A hoist drum's hub is keyed on the gearmotor's shaft. One washer under a central screw keeps the hub from creeping off.

- The hub has a 40 mm bore, chamfered to 42 mm, and is 70 mm outside with a 1 mm chamfer.
- The shaft ends 1 mm inside the hub's face and has an M12 thread in its middle.
- A lock washer of 19.5 mm outside diameter sits under the screw's head.
- The screw is tightened to 10 kN. The rope's slight slant adds under 50 N along the shaft.
- The washer must press on the hub, not on the shaft.
- Indoor use; it comes off when the drum is changed.
- 40 pieces a year.

The screw's pull, not the rope's, sizes this part. The washer bridges a 42 mm opening and is pressed in its middle by a ring under 20 mm across.

At 10 kN the bending moment across its middle is about 10,000/π x 13 = 41 Nm. On 6 mm of thickness and 46.5 mm of net width that makes about 150 MPa on average, and S235 yields at 235. The stress peaks at the hole's edge, where it would reach about 390 MPa if the steel stayed elastic, so the edge yields a little at the first tightening. The whole section gives way only at 235 x 46.5 x 6²/4 = 98 Nm, which is a pull of about 24 kN, so the washer holds at 10 kN. Tightened to the full preload of an M12 screw it would dish, so the stated 10 kN has to be kept.

It is a disc of 60 mm, which gives a 9 mm wide seat on the hub and stays inside its outer chamfer. The 13.5 mm hole clears the screw. It is laser-cut and zinc-plated, with no machining.

The part in CadQuery (millimetres):

```python
"""Drum washer."""

import cadquery as cq

CLEAR = {3: 3.4, 4: 4.5, 5: 5.5, 6: 6.6, 8: 9, 10: 11, 12: 13.5, 16: 17.5}  # ISO 273, medium

result = cq.Workplane("XY").circle(60 / 2).circle(CLEAR[12] / 2).extrude(6)
```
